Electrical cabinets hang low on the sides of our container carrier. We need their walls; floor, roof and door are separate.

Datum: the middle of the back wall, on top of the floor plate. The roof plate lies 1,150 mm higher. The door's seal presses on a plane 577 mm in front of the back. Its upright runs lie between 521 and 541 mm from the middle, and two hinges are welded at 557 mm on one side. Strips 1,030 mm long close the front above and below. A mounting plate of 960 x 860 mm goes in through the front; with its devices it weighs about 110 kg and hangs on the back wall.

Cables enter through the back in a frame centred 1,075 mm up. It needs an opening of 610 x 56 mm and four M6 screws at 650 x 60 mm. Along the vehicle, 1,500 mm are free. Rain, spray and road shocks. 240 a year.

Water is the main enemy, so back, sides and front edges are one sheet with four folds; no upright corner needs a weld. I use 3 mm S235, laser cut and folded on the brake with an inside radius of 4 mm.

The shell is 1,150 mm wide and 577 mm deep. At the front, each side turns in by 60 mm. These returns cover 515 to 575 mm from the middle, so the seal runs fully on them and the hinges have steel to stand on. They also stiffen the open side. Between them 1,030 mm stay free, and the mounting plate passes with 35 mm on each side.

The shell is 1,150 mm high and fits between floor and roof, to which it is welded all round; so the weight on the back wall goes straight up into the roof. The cable opening and its four 6.6 mm holes are cut with the blank. The opening's corners have R6.

The part in CadQuery (millimetres):

```python
"""Cabinet shell. The brief's datum lies at (900, 0, 305); x points to the door and z up."""

import cadquery as cq

HALF = 1500
CAB_W = 1150
CAB_BACK = 900
CAB_Z = 300
CAB_TOP = 1460
DOOR_D = 20
DOOR_GAP = 3
CAB_FRONT = HALF - DOOR_D - DOOR_GAP
CAB_T = 3
CAB_R = 4
CAB_LIP = 60
CAB_LID_T = 5
ENTRY_Z = 1380
ENTRY_CUT = (610, 56)
ENTRY_SCREWS = (650, 60)
CLEAR = {3: 3.4, 4: 4.5, 5: 5.5, 6: 6.6, 8: 9, 10: 11, 12: 13.5, 14: 15, 16: 17.5, 20: 22, 24: 26}

depth = CAB_FRONT - CAB_BACK
height = CAB_TOP - CAB_Z - 2 * CAB_LID_T
base = CAB_Z + CAB_LID_T
centered = (False, True, False)

# Folded plate: back, two sides and two front lips
outer = (
    cq.Workplane("XY", origin=(CAB_BACK, 0, base))
    .box(depth, CAB_W, height, centered=centered)
    .edges("|Z")
    .fillet(CAB_R + CAB_T)
)
cavity = (
    cq.Workplane("XY", origin=(CAB_BACK + CAB_T, 0, base))
    .box(depth - 2 * CAB_T, CAB_W - 2 * CAB_T, height, centered=centered)
    .edges("|Z")
    .fillet(CAB_R)
)
front_opening = (
    cq.Workplane("XY", origin=(CAB_FRONT - 2 * CAB_T, 0, base))
    .box(3 * CAB_T, CAB_W - 2 * CAB_LIP, height, centered=centered)
)

# Cable entry and its screw holes in the back
back = cq.Workplane("YZ", origin=(CAB_BACK, 0, ENTRY_Z))
entry = back.rect(*ENTRY_CUT).extrude(CAB_T).edges("|X").fillet(6)
screws = (
    back.rect(*ENTRY_SCREWS, forConstruction=True)
    .vertices()
    .circle(CLEAR[6] / 2)
    .extrude(CAB_T)
)

result = outer.cut(cavity).cut(front_opening).cut(entry).cut(screws)
```
